Please design the left wall of a bench machine's sheet-metal cabinet. Datum: x 0 at the wall's outer face, positive into the cabinet; y 0 at the cabinet's front; z 0 on the base.

- Front and roof are one 1.5 mm sheet, welded to your edge. Its outside runs upright to z 147, slopes to y 96, z 264, then runs level to the rear.
- Rear cover: 1.5 mm sheet, outside at y 245, M4 screws at x 11, z 21, 133 and 245.
- Base: M4 screws from below at x 11, y 20 and 191; 4 mm dowels, 3.5 proud, at x 11, y 50 and 160.
- A beam's tab lies on the outside, with M4 screws at y 129 and 211, z 155. You carry half of its 2 kg. One more M4 screw enters at y 129, z 116.
- Cable bundles of up to 12 mm pass at y 190, z 25 and 213.

Nobody can reach inside to hold nuts. Indoor use, painted. We need 200 a year.

Base and rear cover both need a face square to the wall, so one laser-cut blank of 1.5 mm DC01 gets two folded flanges, each 18 mm wide. A 2 mm relief keeps the two bends apart at their shared corner.

M4 threads cut in 1.5 mm sheet would have only two turns. All eight screws therefore get self-clinching nuts in 5.4 mm holes, which also need no hand inside. With its centre 11 mm from the outer face, a 7.9 mm nut body stays 4 mm clear of the 3 mm bend and 3 mm inside the flange's edge.

The dowel holes are 4.3 mm, so the welded and coated cabinet still drops on to its pins. Cable holes are 16 mm, to take rubber grommets with a 12 mm bore. The front and top edges follow the cabinet's line, set in by 1.5 mm, so that the front sheet covers them for welding. There is also one 2.5 mm hole. Powder coat goes on after welding.

CAD program (FreeCAD, mm):

```python
"""Tower left side. The brief's datum lies at x 10, y 155, z 27 here."""

import math
import FreeCAD as App
import Part
from FreeCAD import Vector

X, Y, Z = Vector(1, 0, 0), Vector(0, 1, 0), Vector(0, 0, 1)
CLINCH = {3: (4.2, 6.3, 1.5), 4: (5.4, 7.9, 2.0)}  # self-clinching nut: shank, body, height

BASE_D = 400
BASE_T = 15
FOOT_H = 12
DECK = FOOT_H + BASE_T
SHEET = 1.5
BEND = 2 * SHEET  # outside radius
RELIEF = 2
FLANGE = 18
CAB_X, CAB_TOP = 194, 291
TOWER_X, TOWER_FRONT, CREASE_Z, BEAM_FRONT, BEAM_Z = 10, 155, 174, 251, 194
TOWER_MID = (CAB_X + TOWER_X) / 2
TOWER_LINE = [(BASE_D, CAB_TOP), (BEAM_FRONT, CAB_TOP), (TOWER_FRONT, CREASE_Z), (TOWER_FRONT, DECK)]
TOWER_BACK = BASE_D - SHEET
NUT_IN = 11  # a flange's nuts from the outside of its wall
TOWER_NUTS = [(x, y) for x in (TOWER_X + NUT_IN, CAB_X - NUT_IN) for y in (175, 346)]  # the rear ones lie clear of the rubber feet under the base
COVER_NUTS = [(x, z) for x in (TOWER_X + NUT_IN, CAB_X - NUT_IN) for z in (48, 160, 272)]
LID_Z = CAB_TOP - SHEET
TAB_NUTS = [(y, BEAM_Z - 12) for y in (284, 366)]
SIDE_SCREW = (284, 143)
SIDE_HOLE = (209, 185)
TOWER_PINS = [(TOWER_X + NUT_IN, y) for y in (205, 315)]
DOWEL_D = 4
PIN_PLAY = 0.3
WALL_HOLE_D = 2.5
GROMMET_HOLE = 16
HIGH_WAY = (345, 240)
LOW_WAY = (345, 52)
BRIDGE_T = 3


def outline(*corners):
    """A face through (x, y) corners; a third number rounds that corner."""
    points = [Vector(c[0], c[1], 0) for c in corners]
    bends = []
    for k, (x, y, *radius) in enumerate(corners):
        p = points[k]
        if radius:
            r = radius[0]
            before = (points[k - 1] - p).normalize()
            after = (points[(k + 1) % len(points)] - p).normalize()
            half = before.getAngle(after) / 2
            reach = r / math.tan(half)
            middle = p + (before + after).normalize() * (r / math.sin(half) - r)
            bends.append([p + before * reach, middle, p + after * reach])
        else:
            bends.append([p])
    edges = []
    for last, bend in zip(bends[-1:] + bends, bends):
        edges.append(Part.LineSegment(last[-1], bend[0]).toShape())
        if len(bend) == 3:
            edges.append(Part.Arc(*bend).toShape())
    return Part.Face(Part.Wire(edges))


def inside(line, t):
    """The line that runs t to the left of this one."""
    points = [Vector(x, y, 0) for x, y in line]
    lefts = [Z.cross(b - a).normalize() for a, b in zip(points, points[1:])]
    moved = [p + (a + b) * (t / (1 + a.dot(b))) for p, a, b in zip(points, lefts[:1] + lefts, lefts + lefts[-1:])]
    return [(p.x, p.y) for p in moved]


def folded(line, t=SHEET):
    """The section of a sheet that lies to the left of the line, bent to a radius of one thickness."""
    near, far = list(line), inside(line, t)
    points = [Vector(x, y, 0) for x, y in line]
    for k in range(1, len(line) - 1):
        left = (points[k] - points[k - 1]).cross(points[k + 1] - points[k]).z > 0
        near[k], far[k] = (*near[k], 2 * t if left else t), (*far[k], t if left else 2 * t)
    return outline(*near, *far[::-1])


def span(face, axis, ends):
    """Extrudes a face drawn in (y, z), (x, z) or (x, y) along x, y or z from the low coordinate to the high one."""
    base, turn = {
        "x": (X * ends[0], App.Rotation(Vector(1, 1, 1), 120)),
        "y": (Y * ends[1], App.Rotation(X, 90)),
        "z": (Z * ends[0], App.Rotation()),
    }[axis]
    return face.extrude(Z * (ends[1] - ends[0])).transformed(App.Placement(base, turn).toMatrix())


def pierce(shape, d, axis, *places):
    """Round holes through a sheet, along the axis at each place."""
    length = 2.2 * BRIDGE_T
    return shape.cut([Part.makeCylinder(d / 2, length, Vector(*p) - axis * (length / 2), axis) for p in places])


def tower_side():
    """The tower's left wall with its foot and rear flanges, before its own holes."""
    _, top, crease, (front, _) = inside(TOWER_LINE, SHEET)
    low, back = DECK + BEND, TOWER_BACK - BEND
    wall = span(outline((front, low), (back - RELIEF, low), (back - RELIEF, low + RELIEF), (back, low + RELIEF), (back, LID_Z), (*top, SHEET), (*crease, SHEET)), "x", (TOWER_X, TOWER_X + SHEET))
    foot = span(folded([(TOWER_X, low + 1), (TOWER_X, DECK), (TOWER_X + FLANGE, DECK)]), "y", (front, back - RELIEF))
    rear = span(folded([(TOWER_X + FLANGE, TOWER_BACK), (TOWER_X, TOWER_BACK), (TOWER_X, back - 1)]), "z", (low + RELIEF, LID_Z))
    side = wall.fuse(foot).fuse(rear).removeSplitter()
    side = pierce(side, CLINCH[4][0], Z, *[(*p, DECK) for p in TOWER_NUTS if p[0] < TOWER_MID])
    return pierce(side, CLINCH[4][0], Y, *[(x, TOWER_BACK, z) for x, z in COVER_NUTS if x < TOWER_MID])


side = tower_side()
side = pierce(side, CLINCH[4][0], X, *[(TOWER_X, *p) for p in (*TAB_NUTS, SIDE_SCREW)])
side = pierce(side, WALL_HOLE_D, X, (TOWER_X, *SIDE_HOLE))
side = pierce(side, DOWEL_D + PIN_PLAY, Z, *[(*p, DECK) for p in TOWER_PINS])
side = pierce(side, GROMMET_HOLE, X, *[(TOWER_X, *p) for p in (HIGH_WAY, LOW_WAY)])

result = side
Part.show(result)
```
